- Rear wall of a balance's glass weighing chamber; wiped with water, detergent or ethanol. 3,000 a year, one each.
- Datum: housing top for heights, steel back plate's front face for depth, centreline for width.
- Back plate: four screws, 44 mm either side, 38 and 176 mm up.
- Rear cover: 176 mm wide, meets this part 13.5 mm ahead.
- Door rails: undersides 251 mm up, 150 mm apart. A cap closes the top at 260.5 mm.
- Side doors: glass 91.4 mm either side, sliding past; from 231 mm up, their carriers reach in to 88.9 mm. Draughts must be kept out.
- Shelf: loose glass, 172 mm wide, 3 mm thick, underside 145 mm up. It rests on two posts, 76 mm either side, 138.5 mm up, fixed 40 mm ahead. It can slide 8.9 mm forward, to the chamber's front pane.
- Shelf load: 2 N at its front edge and its own weight press each post down with 8 N and its rear edge up with 12 N; with the shelf slid forward, 11 N and 18 N.
- Ionizer plate, 62 x 21 mm, 169 mm up; lamp, 8.9 x 2.9 mm, 191.5 mm up.

This wall closes the chamber and also holds shelf, ionizer and lamp. At 3,000 a year a mould pays, and ABS forms all of it in one shot. Every feature is drawn front to back, so the mould needs no slides. The main wall is 2.5 mm thick.

The front is hollowed in an arc, 18 mm deep at the middle.

The shelf reaches far forward of its posts, so its rear edge wants to rise. A lip 12 mm deep lies just over 0.3 mm above the glass's rear edge and takes those 12 N, or 18 N with the shelf slid forward, when 2 mm of glass still lie under it. A lip 0.2 mm lower wouldn't clear every shelf: 3 mm float glass may be 3.2 mm thick, 0.07 mm too much. At its present height, the lip clears that glass by 0.13 mm. Cheeks 0.3 to 0.4 mm from the glass keep the shelf from sliding sideways. Behind each post a ribbed boss, 13 mm deep, spreads the load into the wall; a screw from the rear holds the post. The hole leaves an M4 screw 0.25 mm of play each way, so a gauge sets the post's height as it is tightened.

Four more bosses reach back to the steel plate, which carries the wall.

Strips along both sides end 1 mm from the doors' glass. They slow draughts without rubbing, so the doors still slide easily. How the ABS stands up to ethanol is to be tested.

CAD program (CadQuery, mm):

```python
"""Tower wall. The housing's top is at z = 82, the back plate's front face at y = 122.5; the front is towards -y."""

from math import hypot, radians, sqrt, tan
import cadquery as cq

WALL = 2.5
RIB_DRAFT = 0.6
GLASS = 3
PILOT = 2.3
BOSS = 6.4
SHOULDER_Z = 82
TOWER_HALF, TOWER_FRONT, TOWER_SEAM, SCOOP_Y, SCOOP_HALF, BROW_Y, BROW_Z = 88, 82, 109, 100, 85, 84, (268, 278)
SCOOP_R = (SCOOP_HALF**2 + (SCOOP_Y - TOWER_FRONT) ** 2) / (2 * (SCOOP_Y - TOWER_FRONT))
SPINE_Y = 122.5
WALL_SCREWS = [(x, z) for x in (-44, 44) for z in (120, 258)]
ION_Z = 251
ION_SIZE = (62, 21)
ION_Y = 98.6
LAMP_Z = 273.5
SHELF_Z = 227
SHELF_HALF = 86
POST_X = 76
POST_DROP = 6.5
POST_Y = 82.5
POST_BACK, SHELF_LIP = POST_Y + 13, 12  # the lip is deeper than the shelf can slide behind the front pane
RAIL_Z = 333
RAIL_IN = 75
DOOR_X = 91.4
DOOR_Z = 85
CARRIER_Z = 313
LID_T = 2
CAP_FLOOR = 344.5
SIDES = (1, -1)


def upright(y, z=0):
    """A workplane across the tower at depth y; it extrudes towards the front."""
    return cq.Workplane("XZ", origin=(0, y, z))


def rounded(w, h, r):
    return cq.Sketch().rect(w, h).vertices().fillet(r)


def pair(x0, x1, z0, z1, y):
    """A rectangle at depth y and its mirror image on the other side."""
    places = [(s * (x0 + x1) / 2, (z0 + z1) / 2) for s in SIDES]
    return upright(y).pushPoints(places).rect(x1 - x0, z1 - z0)


def scoop_y(x, gap=0):
    """Where the tower's concave wall, or an arc at a gap before it, passes x."""
    return SCOOP_Y - SCOOP_R + sqrt((SCOOP_R - gap) ** 2 - x * x)


WALL_TOP = CAP_FLOOR - LID_T - 0.2


def tower(w=0):
    """The tower wall's outside, or with w its room."""
    brow_r = SCOOP_HALF**2 / (2 * (BROW_Y - TOWER_FRONT))
    lift = w * hypot(1, 0.625)
    slope = (
        cq.Workplane("YZ")
        .polyline([(40, 0), (130, 0), (130, BROW_Z[0] - 30 * 0.625 + lift), (40, BROW_Z[0] + 60 * 0.625 + lift)])
        .close()
        .extrude(120, both=True)
    )
    scoop = (
        cq.Workplane("XY", origin=(0, SCOOP_Y - SCOOP_R, 60))
        .circle(SCOOP_R + w)
        .extrude(260)
        .intersect(slope)
    )
    brow = cq.Workplane("XY", origin=(0, BROW_Y - brow_r, 260)).circle(brow_r + w).extrude(110)

    depth = TOWER_SEAM - TOWER_FRONT - w
    if w:
        body = upright(TOWER_SEAM, (70 + 360) / 2).rect(2 * (TOWER_HALF - w), 360 - 70).extrude(depth, taper=RIB_DRAFT)
    else:
        top = RAIL_Z - 0.2
        body = (
            upright(TOWER_SEAM, (SHOULDER_Z + top) / 2)
            .rect(2 * TOWER_HALF, top - SHOULDER_Z)
            .extrude(depth, taper=RIB_DRAFT)
        )
        neck = (
            upright(TOWER_SEAM, (300 + WALL_TOP) / 2)
            .rect(2 * (RAIL_IN - 0.5), WALL_TOP - 300)
            .extrude(depth, taper=RIB_DRAFT)
        )
        body = body.union(neck)

    # the ion window's recess has its size at ION_Y + WALL and widens towards the front
    grow = 0.2 + w + (ION_Y + WALL - 90) * tan(radians(1))
    recess = (
        upright(90, ION_Z)
        .placeSketch(rounded(ION_SIZE[0] + 2 * grow, ION_SIZE[1] + 2 * grow, 5 + grow))
        .extrude(-(ION_Y + WALL + w - 90), taper=1)
    )
    return body.cut(scoop).cut(brow).cut(recess)


posts = [(s * POST_X, SHELF_Z - POST_DROP) for s in SIDES]
lip = (
    cq.Workplane("XY", origin=(0, 0, SHELF_Z))
    .moveTo(-66, scoop_y(66, SHELF_LIP))
    .threePointArc((0, SCOOP_Y - SHELF_LIP), (66, scoop_y(66, SHELF_LIP)))
    .lineTo(66, scoop_y(66, -1))
    .threePointArc((0, SCOOP_Y + 1), (-66, scoop_y(66, -1)))
    .close()
    .extrude(ION_Z - SHELF_Z)
)
# the ledge's underside starts 0.3 above the glass, which may be 0.2 thicker than GLASS
ledge = upright(SCOOP_Y + 2, SHELF_Z + GLASS + 1.4).rect(140, 2.2).extrude(SCOOP_Y + 2 - 70, taper=RIB_DRAFT)

wall = tower().cut(tower(WALL))
wall = wall.union(lip.intersect(ledge))  # holds the shelf's rear edge down

# cheeks beside the shelf
cheeks = pair(SHELF_HALF + 0.3, TOWER_HALF - 0.3, SHELF_Z - 2, SHELF_Z + GLASS + 2, TOWER_FRONT + 1)
wall = wall.union(cheeks.extrude(11, taper=RIB_DRAFT))

# seats of the rails
seats = pair(TOWER_HALF - 2.2, TOWER_HALF - 0.6, RAIL_Z - 1, RAIL_Z, TOWER_SEAM)
wall = wall.union(seats.extrude(TOWER_SEAM - TOWER_FRONT - 0.5))

# screw bosses, BOSS wide at their ends
root = scoop_y(44) + 1.7
length = SPINE_Y - root
boss_r = BOSS / 2 + length * tan(radians(RIB_DRAFT))
wall = wall.union(upright(root).pushPoints(WALL_SCREWS).circle(boss_r).extrude(-length, taper=RIB_DRAFT))
wall = wall.cut(upright(SPINE_Y).pushPoints(WALL_SCREWS).circle(PILOT / 2).extrude(length - 1.5))

# ribbed bosses
post_root = upright(POST_Y + 4).pushPoints(posts)
back = POST_BACK - POST_Y - 4
wall = (
    wall.union(post_root.circle(11 / 2).extrude(4, taper=1))
    .union(post_root.circle(11 / 2).extrude(-back, taper=1))
    .union(post_root.rect(1.8, 50).extrude(-back, taper=1))
    .cut(upright(POST_BACK).pushPoints(posts).circle(4.5 / 2).extrude(POST_BACK - 80))
)

# draught strips behind the doors
strips = pair(TOWER_HALF - 1, DOOR_X - 1, DOOR_Z, CARRIER_Z - 1, TOWER_SEAM)
wall = wall.union(strips.extrude(2))

wall = wall.cut(upright(106, ION_Z).placeSketch(rounded(54, 15, 4)).extrude(106 - 95))
wall = wall.cut(upright(104, LAMP_Z).placeSketch(rounded(9, 3, 1.4)).extrude(104 - 80))

result = wall
```
